The output of a robot reducer runs on two opposed ball rows, and each row needs an outer ring. Heights in mm from the ring's back.
- Housing: 150 bore with a shoulder behind the ring; the ring must not creep. On one side a seal begins at 16.
- Balls: forty of 8.5 on a 136 circle, centres at 10. They press outward and toward the back, at 40 degrees.
- The complete ball row, held in its cage, must enter from the front. Once seated, the cage reaches a radius of 71.6 inside the ring; its wider rim, of radius 72.1, begins at 12.4.
- Behind the ring stand loose 6 mm pins on a 140 circle, for one of the two rings with a 1 mm spacer between. The ring's back has to keep them in.
- The carrier, 133 across, turns inside.
- Radial load up to 12.6 kN from the arm's tilt.
- 6,000 a year, lubricated by oil or grease.

The load always comes toward the back, so the ring needs a shoulder on that side only. In front, the raceway runs out into a plain bore of about 144.6 mm, and the caged balls go straight in. The cage has 0.7 mm round it, and its rim stays 0.4 mm in front of the ring. The balls are the tightest: they reach a radius of 72.25 mm, which leaves them 0.04 mm, and a little less once the press has narrowed the ring.

The raceway's radius is 0.52 of the ball's diameter, close enough to spread the load without gripping. Behind its deepest point 2.7 mm of steel remains, and the housing backs it up. The ring is 100Cr6, turned from tube, hardened through, and ground on faces, outside and raceway.

An outside of 150.05 gives a 0.05 mm press in the housing. The 139 mm bore of the shoulder clears the carrier, and its back covers the outer half of each pin's end, so the pins need no retainer of their own. At 12 mm wide, the ring stops 4 mm short of the seal. Chamfers of 0.5 mm lead it into the housing and the balls into the ring.

CAD program (CadQuery, mm):

```python
"""Outer ring. Its back, which lies against the pin ring, is at z = 0."""

import math
import cadquery as cq

LEAD_IN = 0.5  # chamfer on bores, seats and rims
SEAT_D = 150  # main bearing seats
BALL_D = 8.5
BALL_CIRCLE = 136
CONTACT_ANGLE = 40
RACE_R = 0.52 * BALL_D
RING_W, RING_BORE, RING_BALL_Z, RING_PRESS = 12, 139, 10, 0.05


def polar(radius, angle):
    return radius * math.cos(math.radians(angle)), radius * math.sin(math.radians(angle))


def raceway(side, shoulder_d):
    """A raceway's section, heights from the balls' centre toward the open end of the bearing; side 1 outer, -1 inner.
    Gives the groove's centre, its deepest point, the point of contact and where it meets the shoulder."""
    across, along = polar(side, -CONTACT_ANGLE)
    slack = RACE_R - BALL_D / 2
    r, z = BALL_CIRCLE / 2 - slack * across, -slack * along
    shoulder = (shoulder_d / 2, z - side * math.sqrt(RACE_R**2 - (shoulder_d / 2 - r) ** 2))
    return (r, z), (r + side * RACE_R, z), (r + RACE_R * across, z + RACE_R * along), shoulder


_, deepest, contact, shoulder = ((r, RING_BALL_Z + z) for r, z in raceway(1, RING_BORE))
outside = SEAT_D + RING_PRESS
ring = (
    cq.Workplane("XZ")
    .moveTo(*shoulder)
    .lineTo(RING_BORE / 2, 0)
    .lineTo(outside / 2, 0)
    .lineTo(outside / 2, RING_W)
    .lineTo(deepest[0], RING_W)
    .lineTo(*deepest)
    .threePointArc(contact, shoulder)
    .close()
    .revolve(360, (0, 0), (0, 1))
)
ring = ring.faces(">Z").edges().chamfer(LEAD_IN)
ring = ring.faces("<Z").edges(cq.selectors.RadiusNthSelector(-1)).chamfer(LEAD_IN)

result = ring
```
